Closes the back of an actuator's encoder housing. It comes off for access to the wiring. Datum: the motor's axis.
- Housing end: 42 mm square with its corners cut back 4 mm; the cover should follow that edge.
- Fixing: four M3 threads in the housing, 7.5 mm deep, 36 mm apart across and 22 mm apart in height, centred on the axis.
- Nothing may stand out behind the cover, since the actuator may sit against a machine wall.
- It may add up to 3 mm to the length.
- IP40: no gap that passes a 1 mm wire. Indoors, 0 to 50 °C.
- No load but handling.
- 4,000 a year.

A flat plate is enough, and a flat plate needs no press tool: I have it laser-cut from 5052 aluminium sheet, and the holes are drilled and countersunk in a jig.

Flush screws decide the thickness. An M3 countersunk head is up to 5.5 mm wide and 1.65 mm high, with a short straight rim above its cone. In a plain 5.6 mm countersink at 90 degrees the heads could stand out by 0.35 mm, which the brief forbids: from the 3 mm shank the cone reaches 5.6 mm after 1.3 mm, and the head is 1.65 mm high. So the countersink goes 0.4 mm deeper at the same 5.6 mm width, with a straight mouth, and the heads sit at least 0.05 mm below the surface. Over a 3.2 mm hole the mouth and the 1.2 mm cone go 1.6 mm deep, so a 2 mm sheet keeps 0.4 mm of straight hole under the head. In a 1.5 mm sheet the countersink would break through. The usual 6.3 mm countersink would cut through the cover's sides, 3 mm from the holes' centres. Even 5.6 mm leaves only 0.2 mm there, so the jig must locate the plate by those sides.

M3 x 8 screws reach about 6 mm into the 7.5 mm threads. The outline repeats the housing's 42 mm square with its 4 mm corners, so the edges line up and the whole end face is covered.

The model, in CadQuery:

```python
"""Rear cover."""

import cadquery as cq

FRAME, FRAME_CORNER = 42, 4
COVER_T = 2
COVER_SCREW_SPAN = (36, 22)
COVER_HOLE, COVER_SINK, COVER_MOUTH = 3.2, 5.6, 0.4  # the straight mouth takes the rim of the screw's head


def grid(width, height):
    return [(sx * width / 2, sy * height / 2) for sx, sy in ((1, 1), (-1, 1), (-1, -1), (1, -1))]


COVER_HOLES = grid(*COVER_SCREW_SPAN)


cover = (
    cq.Workplane("XY")
    .box(FRAME, FRAME, COVER_T, centered=(True, True, False))
    .edges("|Z")
    .chamfer(FRAME_CORNER)
    .faces(">Z")
    .workplane()
    .pushPoints(COVER_HOLES)
    .circle(COVER_SINK / 2)
    .cutBlind(-COVER_MOUTH)
    .faces(">Z")
    .workplane(offset=-COVER_MOUTH)
    .pushPoints(COVER_HOLES)
    .cskHole(COVER_HOLE, COVER_SINK, 90)
)

result = cover
```
